A robot's control case needs an upright panel to carry its electrical units, 18 kg in all. Forty a year.

- Inside, the case is 576 mm wide and 466 high. The front wall lies 18 mm behind the mounting face. The panel is fixed to the floor and side walls for good.
- Datum: x from the middle, z from 2 mm under the case's floor.
- Units (x,z; width x height): (-107,305) 230x230; (59,305) 90x230; (140,358) 60x120; (199,362) 45x100; (153,228) 90x90; (212,228) 22x90; (160,120) 60x70; (-186,133) 70x58; (-70,135) 150x40.
- Each has two M5 screws, 12 inside its edges and 8 beyond its height: upper +x, lower -x.
- Earth screw M5: (75,172). Circuit board: four 4.2 mm press-in posts at (70±45,115±35).
- Four cable inlets in the wall: x -170 to -35, pitch 45, z 62; nuts 32 across.
- Wall screws and leads to reach: (-205,408), (75,408), (-205,322), (75,322), (158,303), (158,407), (-247,408), (-247,322), (250,355).

Nobody can hold a nut behind this panel once it is fixed in the case, so the plate itself has to carry the threads. At 5 mm it gives an M5 screw six turns, and it still leaves 13 mm to the wall behind.

The panel is specified in DC01, but that is normally rolled only to 3 mm, so at 5 mm it must be ordered in pickled S235. It is laser-cut, then drilled and tapped for nineteen M5 screws, with four 4.2 mm holes for the board's posts. At 576 mm it fills the width between the side walls, so it can be welded to them and to the floor. Its height of 450 mm leaves 16 mm open under the roof.

The four inlets share one slot of 184 x 54 mm, which is simpler than four holes and lets the 32 mm nuts through. Nine 18 mm holes stand in front of the wall's screws and leads, wide enough for the head of an M5 screw and its key. The panel is powder-coated with the case, after welding, with its threads plugged and a round of 15 mm masked on the mounting face at the earth screw, whose lug needs bare metal.

The part in CadQuery (millimetres):

```python
"""Controller panel, drawn lying flat: X and Y are the brief's x and z. The units stand on the face at z = 0, and +z looks to the front wall."""

import cadquery as cq

CASE_X = 580
SHEET_T = 2
PANEL_EARTH = (75, 172)
GLAND_PITCH = 45
INLETS = [(GLAND_PITCH * k - 170, 62) for k in range(4)]
RESISTORS = [(-65, 408), (-65, 322)]
RESISTOR_FEET = (140, 8)
RESISTOR_LEAD = (-182, 14)
BLOWER_AT = (210, 355)
BLOWER_SCREWS = [(-52, -52), (-52, 52)]
BLOWER_LEAD = (40, 0)
PANEL_T = 5
PANEL_H = 450
UNITS = {"Servo amplifier": (-107, 305, 230, 230, 200), "Motion computer": (59, 305, 90, 230, 170), "Power supply": (140, 358, 60, 120, 120),  # x, z, width, height, depth
         "Safety relay": (199, 362, 45, 100, 120), "Contactor": (153, 228, 90, 90, 95), "Standstill monitor": (212, 228, 22, 90, 120), "Breaker": (160, 120, 60, 70, 90),
         "Battery box": (-186, 133, 70, 58, 62), "Terminal block": (-70, 135, 150, 40, 70)}
BOARD_AT = (70, 115)
BOARD_HOLES = [(sx * 45, sy * 35) for sx in (1, -1) for sy in (1, -1)]


WALL_SCREWS = [(x + side * RESISTOR_FEET[0], z) for x, z in RESISTORS for side in (1, -1)] + [(BLOWER_AT[0] + x, BLOWER_AT[1] + z) for x, z in BLOWER_SCREWS]
WALL_WAYS = [(x + RESISTOR_LEAD[0], z) for x, z in RESISTORS] + [(BLOWER_AT[0] + BLOWER_LEAD[0], BLOWER_AT[1] + BLOWER_LEAD[1])]


def unit_screws(name):
    x, z, width, height, _ = UNITS[name]
    return [(x + sx * (width / 2 - 12), z + sz * (height / 2 + 8)) for sx, sz in ((1, 1), (-1, -1))]


# for the cables that come in
cable_window = (
    cq.Workplane("XY")
    .box(4 * GLAND_PITCH + 4, 54, PANEL_T, centered=(True, True, False))
    .edges("|Z")
    .fillet(8)
    .translate(((INLETS[0][0] + INLETS[-1][0]) / 2, INLETS[0][1] - 4, 0))
)

panel = (
    cq.Workplane("XY")
    .box(CASE_X - 2 * SHEET_T, PANEL_H, PANEL_T, centered=(True, False, False))
    .translate((0, SHEET_T, 0))
    .cut(cable_window)
    .faces(">Z")
    .workplane(origin=(0, 0, 0))
    .pushPoints(WALL_SCREWS + WALL_WAYS)  # for the screws and leads of resistors and blower
    .hole(18)
    .pushPoints([PANEL_EARTH, *(p for name in UNITS for p in unit_screws(name))])
    .hole(5)
    .pushPoints([(BOARD_AT[0] + x, BOARD_AT[1] + y) for x, y in BOARD_HOLES])
    .hole(4.2)
)

result = panel
```
